On a standing robot with fixed legs, a cuff fills the gap between the thigh cover and the belt. This is its rear half on the right leg. Heights are from the floor, other sizes from the post's centre.

- Post: 50 mm square; M4 thread in its rear face at height 925.
- Front half: joins in the post's middle plane. M4 threads 44 mm to either side at height 925. On the outer side only, a tab with its face 72.5 mm out takes a 3.5 mm tapping screw, 14 mm behind the joint, at height 955.
- Thigh cover: fitted afterwards, top edge at 882. Inside it is 154 mm wide there and reaches 76 mm back. The cuff must disappear into it.
- Belt: lower edge at 962 on the inner side, rising to 1,002 on the outer side. Don't touch it.
- Painted, indoor use, handling loads only; 20 a year.

The belt's edge climbs toward the outside, so the cuff's top follows it, 5 mm below: 957 mm on the inner side and 997 mm on the outer. That makes it a handed piece. Twenty a year in a handed shape suits sintered PA12, 3 mm thick, filled and painted.

The bottom edge lies at 866, so 16 mm of the cuff sits inside the thigh cover with 0.5 mm a side, and no gap shows.

One M4 screw fixes the cuff to the post at 925. Two more at the same height pull the front half on, through 13 mm bosses braced by a 3 mm bulkhead. On the outer side the edge stands 72 mm above those screws and could spring open, so a flat seat takes the tapping screw at 955, where the front half has its tab. That leaves 42 mm of edge free above it. The low inner edge, 32 mm above the M4 screw, does without.

A groove 3 mm high follows the top edge, 9 mm below it.

A plainer top edge, in two straight slopes from 946 to 975, leaves 16 mm open under the belt on the inner side, 27 mm on the outer and up to 48 mm in between, where the post shows. So this one turns where the belt's edge turns, and `THIGH_ROWS` runs up to 1,000 to give it a wall to be cut from.

The front half needs the same top edge. Its designer is asked to raise it to this line: by 11 mm on the inner side, 22 mm on the outer and up to 43 mm in between. Its tab stays where it is.

CAD program (build123d, mm):

```python
"""Right cuff back."""

import math
from collections import namedtuple
from functools import cache
from build123d import *

X, Y, Z = Vector(1, 0, 0), Vector(0, 1, 0), Vector(0, 0, 1)
WALL = 3
CREASE_DEPTH = 1.2
LEAD_IN = 0.4
PITCH = {2: 0.4, 3: 0.5, 4: 0.7, 5: 0.8, 6: 1, 8: 1.25, 10: 1.5, 20: 1.5}
CLEAR = {3: 3.4, 4: 4.5, 5: 5.5, 6: 6.6, 8: 9}
HEAD_ROOM = {3: 6.5, 4: 8.5}
INSERT_LENGTH = {3: 6, 4: 8}
Bore = namedtuple("Bore", "kind d at along depth through")


def holes(kind, d, spots, along, depth, through=True):
    """Holes of one size that start at the spots. kind: drill, tap, ream, seat (bored), pocket (flat-bottomed), insert (heat-set) or bonded (insert)."""
    return [Bore(kind, d, Vector(spot), Vector(along), depth, through) for spot in spots]


def tap_drill(d):
    return round(d - PITCH[d] + 0.01, 1)


def drill_depth(hole):
    return hole.depth + 3 * PITCH[hole.d] if hole.kind == "tap" and not hole.through else hole.depth


def hole_profile(hole):
    """Radius against depth, from the mouth inward."""
    r, deep = hole.d / 2, hole.depth
    if hole.kind in ("insert", "bonded"):
        r, length = r + (0.5 if hole.kind == "insert" else 0.6), INSERT_LENGTH[hole.d]
        return [(r, 0), (r, length + 2), (0, length + 2)]
    tip = 0.6 * r if hole.kind in ("drill", "ream") and not hole.through else 0
    if hole.kind in ("ream", "seat"):
        return [(r + LEAD_IN, 0), (r, LEAD_IN), (r, deep), (0, deep + tip)]
    if hole.kind == "tap" and not hole.through:
        core, full = tap_drill(hole.d) / 2, drill_depth(hole)
        return [(r, 0), (r, deep), (core, deep), (core, full), (0, full + 0.6 * core)]
    return [(r, 0), (r, deep), (0, deep + tip)]


def cut(table):
    """Takes the holes out of the part that is being built."""
    tools = []
    for hole in table:
        frame = Plane(hole.at, z_dir=hole.along)
        rim = Wire.make_polygon([(0, 0, 0), *((r, 0, z) for r, z in hole_profile(hole))])
        tools.append(Solid.revolve(Face(rim), 360, Axis.Z).moved(frame.location))
    add(tools, mode=Mode.SUBTRACT)


def rod(d, start, end):
    start, end = Vector(start), Vector(end)
    return Solid.make_cylinder(d / 2, (end - start).length, Plane(start, z_dir=end - start))


def block(xs, ys, zs):
    (x0, x1), (y0, y1), (z0, z1) = sorted(xs), sorted(ys), sorted(zs)
    return Solid.make_box(x1 - x0, y1 - y0, z1 - z0, Plane((x0, y0, z0)))


def prism(axis, outline, start, end):
    """An outline drawn across an axis (x: y, z; y: x, z; z: x, y), run from start to end along it."""
    lay = {"x": lambda u, v: (start, u, v), "y": lambda u, v: (u, start, v), "z": lambda u, v: (u, v, start)}[axis]
    return Solid.extrude(Face(Wire.make_polygon([lay(*p) for p in outline])), {"x": X, "y": Y, "z": Z}[axis] * (end - start))


def both_sides(half):
    return [*half, *((-u, v) for u, v in reversed(half) if u)]


def mirrored(piece, plane=Plane.YZ):
    with BuildPart() as part:
        add(piece)
        mirror(about=plane, mode=Mode.REPLACE)
    return part.part


def faceted(outlines):
    return Solid.make_loft([Wire.make_polygon(points) for points in outlines], ruled=True)


POST = 50
POST_PLAY = 0.6
POST_TOP = 1004
LEG_SCREW_Z = {"foot": [85], "ankle": [235], "shin": [350], "knee": [545], "thigh": [750], "cuff": [925]}
THIGH_ROWS = [(600, 64, -81, 58, 26), (642, 68, -81, 62, 27), (800, 77, -84, 76, 33), (882, 80, -83, 79, 36), (1000, 84.8, -80.6, 85, 38.4)]
FRONT_BEVEL, BACK_BEVEL = 0.62, 0.35
CUFF_STEP, CUFF_FOOT = 3.5, 866
CUFF_TOP = [(-100, 957), (-68.5, 957), (-50.5, 979), (-23.5, 991), (11.5, 997), (100, 997)]  # 5 below the belt's edge
CUFF_EDGE = [(-100, CUFF_FOOT), *CUFF_TOP, (100, CUFF_FOOT)]
WHOLE = both_sides([(100, POST_TOP), (100, 0)])
KNEE_SEAM_Z = 510
CUFF_RIM = ([(x, z - 9) for x, z in CUFF_TOP], 3)
SHELL_TIES = {"foot": (36, (68,)), "ankle": (33, (212,)), "shin": (37, (315, 378)), "knee": (36, (440, 610)), "thigh": (44, (690, 835)), "cuff": (44, (925,))}  # x and heights of the bosses that join the halves
BOSS = {3: 10, 4: 12}
BOSS_FLOOR = 5
LAP_SCREWS = {"knee": [Vector(s * 51.5, 12, KNEE_SEAM_Z) for s in (1, -1)], "cuff": [Vector(80, 14, 955)], "flank": [Vector(135, -25, 1162), Vector(150, -25, 1312)]}
LAP_SCREW, LAP_WALL, LAP_TAB = (3.5, 16), 7.5, 6


def leg_solid(rows, inset=0):
    outlines = []
    for k, (z, half, front, back, facet) in enumerate(rows):
        z += 0.2 * inset * ((k == len(rows) - 1) - (k == 0))
        half, front, back, facet = half - inset, front + inset, back - inset, facet - 0.28 * inset
        bevel = BACK_BEVEL * (half + inset) - 0.6 * inset
        side = [(facet, front), (half, front + FRONT_BEVEL * (half - facet)), (half, back - bevel), (half - bevel, back)]
        outlines.append([(x, y, z) for x, y in both_sides(side)])
    return faceted(outlines)


def tie_spots(name):
    x, heights = SHELL_TIES[name]
    return [Vector(s * x, 0, z) for z in heights for s in (1, -1)]


def post_fittings(name, rows, inset):
    """Bulkheads round the post and the bosses for the screws of a leg shell, as far out as the middle of its wall"""
    with BuildPart() as part:
        for z in SHELL_TIES[name][1]:
            add(block((-90, 90), (-190, 90), (z - WALL / 2, z + WALL / 2)))
        for z in LEG_SCREW_Z[name]:
            add(rod(BOSS[4] + 2, (0, POST / 2, z), (0, 90, z)))
        for spot in tie_spots(name):
            add(rod(BOSS[4] + 1, spot - Y * 95, spot + Y * 95))
        add(leg_solid(rows, inset + WALL / 2), mode=Mode.INTERSECT)
        add(block((-POST / 2 - POST_PLAY, POST / 2 + POST_PLAY), (-POST / 2 - POST_PLAY, POST / 2), (0, POST_TOP)), mode=Mode.SUBTRACT)
    return part.part


def sunk_screws(size, seats, along, floor=BOSS_FLOOR, reach=160):
    """Clearance holes through the floor of each boss, and the wells that their heads go down."""
    along = Vector(along)
    return holes("drill", CLEAR[size], seats, along, floor) + holes("pocket", HEAD_ROOM[size], [Vector(s) + along * floor for s in seats], along, reach)


def lap_seats(seats):
    """Adds a flat seat and a clearance hole for each side screw."""
    for seat in seats:
        inward = -X * math.copysign(1, seat.X)
        add(rod(BOSS[3], seat, seat + inward * LAP_WALL))
        cut(holes("drill", LAP_SCREW[0] + 0.4, [seat], inward, LAP_WALL))


def lap_tabs(seats, root, within):
    """Adds the tab that each side screw goes into; it grows from the wall between the two y of root."""
    for seat in seats:
        s, zs = math.copysign(1, seat.X), (seat.Z - LAP_TAB, seat.Z + LAP_TAB)
        face, ys = seat.X - s * LAP_WALL, (*root, seat.Y - 5, seat.Y + 5)
        add([block((face - s * LAP_TAB, face), (min(ys), max(ys)), zs), block((face, face + s * 12), root, zs) & within])
        cut(holes("drill", 2.7, [(face, seat.Y, seat.Z)], -s * X, LAP_TAB))


def leg_half(name, rows, way, edge=WHOLE, inset=0, hollow=None, seam=None):
    """The front (way -1) or back (way 1) half of a leg shell. The back is screwed to the post, and the front to the back."""
    with BuildPart() as part:
        add(leg_solid(rows, inset))
        add(leg_solid(hollow or rows, inset + WALL), mode=Mode.SUBTRACT)
        add(post_fittings(name, rows, inset))
        add(prism("y", edge, 0, way * 200), mode=Mode.INTERSECT)
        cut(sunk_screws(4, [*((0, POST / 2, z) for z in LEG_SCREW_Z[name]), *tie_spots(name)], Y) if way > 0 else holes("insert", 4, tie_spots(name), -Y, 0))
        if seam:
            add(seam_ring(rows, inset, *seam), mode=Mode.SUBTRACT)
        if way > 0:
            lap_seats(LAP_SCREWS.get(name, ()))
        else:
            lap_tabs(LAP_SCREWS.get(name, ()), (-12, 0), leg_solid(rows, inset + WALL / 2))
    return part.part


def seam_ring(rows, inset, line, width):
    band = [*((x, z - width / 2) for x, z in line), *((x, z + width / 2) for x, z in line[::-1])]
    return prism("y", band, -95, 95).cut(leg_solid(rows, inset + CREASE_DEPTH))


@cache
def make_left_cuff_back():
    return leg_half("cuff", THIGH_ROWS, 1, CUFF_EDGE, CUFF_STEP, seam=CUFF_RIM)


@cache
def make_right_cuff_back():
    return mirrored(make_left_cuff_back())


result = make_right_cuff_back()
```
